This part carries the gears, motor and position sensor inside a small robot servo. x runs from the output axis, z from the case seam; sizes in mm.

- Case rebate: 37.7 × 17.7, corners cut 5.1, centred at x = −10, floor at z = −1.6. The cover continues that outline above z = 0, with its corners 0.1 further in. Under the floor the case is open for the motor and the potentiometer; the wall between them has a Ø6.5 pocket at x = −10.85, down to z = −3.5.
- Bearing at x = 0: 6 × 13 × 3.5, underside at z = 1, held by its inner ring; 260 N sideways.
- Potentiometer from below: 10.5 square, face at z = −3.3, neck Ø4.4 × 2.6, Ø3 shaft rising through the bearing.
- Motor from below at x = −19.85: face at z = −3.3, boss Ø6.4 × 1, Ø3.5 pinion up to z = 1.
- First wheel at x = −10.85: Ø15.6, z = −0.4 to 0.5, meshing with that pinion.
- Bushes Ø3.5 × 2: tops at z = −0.6 (x = −10.85) and z = 4.9 (x = −19.85). The second stands inside a turning bell of bore 7.
- 50,000 a year.

Seats for a bearing, two bushes, a motor and a sensor must keep their spacing, so one PA6-GF30 moulding forms them all.

- The plate is 2 mm thick, but 0.9 mm under the first wheel, with a 1 mm wide rim. It fits the rebate with 0.05 mm a side.
- The bearing's post is Ø6.03, a press fit in the inner ring, and hollow for the sensor's shaft. At 260 N it bends at about 23 MPa at its foot.
- A Ø6.2 dome carries the upper bush inside the bell. A window in its side lets the first wheel reach the motor pinion.
- The wheel lies partly under that dome, so it can't drop in from above. The rim is lowered to z = 0.9 and the post has a flat, and the wheel slides in from the side.
- The motor's boss is pressed in, which sets the first mesh.
- The whole edge is a fit, so the gate is on a small boss underneath.

CAD program (CadQuery, mm):

```python
"""Gear deck."""

from math import radians, sqrt, tan
import cadquery as cq

CASE_L = 40
CASE_W = 20
TOP_H = 12.5
CABLE_END = 10
CASE_X = CABLE_END - CASE_L / 2
DRAFT = 0.5
SCREW_INSET = 2.3
SEAM_CUT, SEAM_R = 0.8, 2.4  # at no inset, the outline's corners are cut off this far inside the centres of the case's corner screws, and rounded
SPIGOT_INSET = 1.2
PINION, WHEEL = (0.85, 0.01), (1, 0.045)  # short pinion teeth keep a land at the tip; 0.055 of backlash bears centres 0.075 short
MOTOR_PINION, FIRST_WHEEL = (0.3, 9, 0.5, *PINION), (0.3, 51, -0.5, *WHEEL)  # module 0.3, the finest hob
THIRD_PINION, OUTPUT_WHEEL = (0.5, 10, 0.5, *PINION), (0.5, 33, -0.3, *WHEEL)
CENTRE_X = -OUTPUT_WHEEL[0] * ((OUTPUT_WHEEL[1] + THIRD_PINION[1]) / 2 + OUTPUT_WHEEL[2] + THIRD_PINION[2])
MOTOR_X = CENTRE_X - FIRST_WHEEL[0] * (FIRST_WHEEL[1] + MOTOR_PINION[1]) / 2
PIVOT_L = 1.8
BUSH_D = 3.5
BUSH_L = 2
BUSH_BOSS_D = 5.5
PRESS = 0.03
EDGE = 0.1
END_PLAY = 0.2
GEAR_GAP, HUB_PROUD = 2 * END_PLAY, 0.15
FIRST_WHEEL_W = 0.9
SECOND_WHEEL_W = 1.8
OUTPUT_W = 3.8
FIRST_WHEEL_Z = -0.4
SECOND_WHEEL_Z = FIRST_WHEEL_Z + FIRST_WHEEL_W + GEAR_GAP
OUTPUT_Z = SECOND_WHEEL_Z + SECOND_WHEEL_W + GEAR_GAP
THIRD_WHEEL_Z = OUTPUT_Z + OUTPUT_W + GEAR_GAP
FIRST_PINION_Z = FIRST_WHEEL_Z - HUB_PROUD
LOWER_BUSH_TOP = FIRST_PINION_Z - END_PLAY / 4
SECOND_STUB_L = 1.8
BELL_H = THIRD_WHEEL_Z - GEAR_GAP - SECOND_WHEEL_Z
BELL_DEPTH = BELL_H - SECOND_STUB_L
SECOND_PINION_Z = SECOND_WHEEL_Z + BELL_DEPTH - EDGE - PIVOT_L
DOME_BUSH_TOP = SECOND_PINION_Z + PIVOT_L - END_PLAY / 2
DOME_D, DOME_BORE_D, WINDOW_Z = 6.2, 4.1, 2.1
DECK_FOOT_Z, DECK_UNDER_Z, RECESS_Z, DECK_TOP_Z, RECESS_D = -3.3, -1.6, -0.7, 0.4, 16
RIM_W, RIM_Z, RIM_GAP_Z, RIM_LEAD_IN = 1, 2, 0.9, 0.3  # the deck's rim, lower where the first wheel slides in
BEARING_BORE = 6
LOWER_BEARING_W = 3.5
LOWER_BEARING_Z = 1
DECK_SHOULDER_D = 7.6
MOTOR_BOSS_D = 6.4
MOTOR_SEAT_D = 9
MOTOR_PILOT_D = MOTOR_BOSS_D - PRESS  # the deck centres the motor, which sets the first mesh
POT_W = 10.5
POT_BUSH_D = 4.4
POT_BUSH_L = 2.6
POT_SHAFT_D = 3
POT_BOSS_D, POT_RIB, POT_RIB_L, POT_RIB_H = 7, 1, 7, 1.2
GATE_Y, GATE_BOSS_D = 6.5, 2  # the deck is gated on a boss beside the potentiometer, where the vestige meets nothing
GLUE_GAP = 0.06


def level(z):
    return cq.Workplane("XY", origin=(0, 0, z))


def cone(x, y, z, bottom_r, top_r, height):
    """Upright cone standing on (x, y, z)."""
    return cq.Workplane(cq.Solid.makeCone(bottom_r, top_r, height, cq.Vector(x, y, z), cq.Vector(0, 0, 1)))


def turned(*points):
    """Half section through the axis from (diameter, height) pairs."""
    return cq.Workplane("XZ").polyline([(d / 2, z) for d, z in points]).close()


def seam_outline(inset, grip=0):
    """The outline of the deck or of its rim's inside, so far inside the case's faces. It passes inside the case's four corner screws; grip moves its corners further in."""
    cut = 2 * (SCREW_INSET - inset) + sqrt(2) * (SEAM_CUT + inset + grip)
    outline = (
        cq.Sketch()
        .push([(CASE_X, 0)])
        .rect(CASE_L - 2 * inset, CASE_W - 2 * inset)
        .reset()
        .vertices()
        .chamfer(cut)
        .reset()
    )
    if inset < SEAM_R:
        outline = outline.vertices().fillet(SEAM_R - inset).reset()
    return outline


def deck_openings():
    """What the lower mould half forms through the deck: the pinion's room with its window, and the potentiometer's bore."""
    height = WINDOW_Z - DECK_UNDER_Z
    window_side = (
        cq.Workplane("YZ", origin=(CENTRE_X - RECESS_D / 2, 0, 0))
        .rect(2 * CASE_W, 2 * CASE_W)
        .extrude(RECESS_D)
    )
    return (
        cone(MOTOR_X, 0, DECK_UNDER_Z, MOTOR_PILOT_D / 2, DOME_D / 2, height)
        .intersect(window_side)
        .union(cone(MOTOR_X, 0, DECK_UNDER_Z, DOME_BORE_D / 2 + 0.05, DOME_BORE_D / 2, height))
        .union(level(DECK_FOOT_Z).circle((POT_BUSH_D + GLUE_GAP) / 2).extrude(POT_BUSH_L + END_PLAY))
    )


def deck_gate(length):
    """The gate's boss under the deck; in the mould it runs on as the sprue."""
    tip_r = GATE_BOSS_D / 2 - length * tan(radians(DRAFT))
    return cone(0, GATE_Y, DECK_UNDER_Z - length, tip_r, GATE_BOSS_D / 2, length)


seat, seat_top = BEARING_BORE + PRESS, LOWER_BEARING_Z + LOWER_BEARING_W - EDGE
edge = CASE_W / 2 - SPIGOT_INSET

deck = (
    level(DECK_UNDER_Z)
    .placeSketch(seam_outline(SPIGOT_INSET))
    .extrude(RIM_Z - DECK_UNDER_Z, taper=DRAFT)
    .faces(">Z")
    .edges()
    .chamfer(RIM_LEAD_IN)
)
deck = deck.cut(level(DECK_TOP_Z).placeSketch(seam_outline(SPIGOT_INSET + RIM_W)).extrude(RIM_Z))
post = turned(
    (0, 0),
    (DECK_SHOULDER_D, 0),
    (DECK_SHOULDER_D, LOWER_BEARING_Z),
    (seat, LOWER_BEARING_Z),
    (seat, seat_top - 0.3),
    (seat - 0.6, seat_top),
    (0, seat_top),
).revolve(360, (0, 0, 0), (0, 1, 0))
deck = deck.union(post)

# the first wheel's way in: over the rim, and past a flat on the bearing's post
side = [(edge - RIM_LEAD_IN, RIM_GAP_Z), (edge, RIM_GAP_Z - RIM_LEAD_IN), (edge, TOP_H)]
way_in = (
    cq.Workplane("YZ", origin=(CENTRE_X, 0, 0))
    .polyline([*side, *[(-y, z) for y, z in reversed(side)]])
    .close()
    .extrude(RECESS_D / 2, both=True)
)
deck = deck.cut(way_in)
deck = deck.cut(level(RECESS_Z).moveTo(CENTRE_X, 0).circle(RECESS_D / 2 - EDGE / 2).extrude(RIM_Z))
deck = deck.union(cone(MOTOR_X, 0, RECESS_Z, DOME_D / 2 + 0.03, DOME_D / 2 - 0.1, DOME_BUSH_TOP - EDGE - RECESS_Z))

# seats of motor and potentiometer, boss of the lower bush
seats = (
    level(DECK_UNDER_Z)
    .circle(POT_BOSS_D / 2)
    .moveTo(MOTOR_X, 0)
    .circle(MOTOR_SEAT_D / 2)
    .circle(MOTOR_PILOT_D / 2)
    .moveTo(CENTRE_X, 0)
    .circle(BUSH_BOSS_D / 2)
    .extrude(DECK_FOOT_Z - DECK_UNDER_Z)
)
deck = deck.union(seats)

# ribs beside the potentiometer
ribs = (
    level(DECK_UNDER_Z)
    .rarray(1, POT_W + POT_RIB + 0.2, 1, 2)
    .rect(POT_RIB_L, POT_RIB)
    .extrude(DECK_FOOT_Z - POT_RIB_H - DECK_UNDER_Z)
)
deck = deck.union(ribs).union(deck_gate(DECK_UNDER_Z - DECK_FOOT_Z + POT_RIB_H))

# lead-in for the motor
deck = deck.cut(cone(MOTOR_X, 0, DECK_FOOT_Z, MOTOR_PILOT_D / 2 + 0.3, MOTOR_PILOT_D / 2, 0.3))
deck = deck.cut(deck_openings())
deck = deck.cut(cone(0, 0, DECK_UNDER_Z, POT_SHAFT_D / 2 + 0.12, POT_SHAFT_D / 2 + 0.18, seat_top - DECK_UNDER_Z))
for x, top in ((CENTRE_X, LOWER_BUSH_TOP), (MOTOR_X, DOME_BUSH_TOP)):
    deck = deck.cut(level(top).moveTo(x, 0).circle((BUSH_D - PRESS) / 2).extrude(-BUSH_L))

result = deck
```
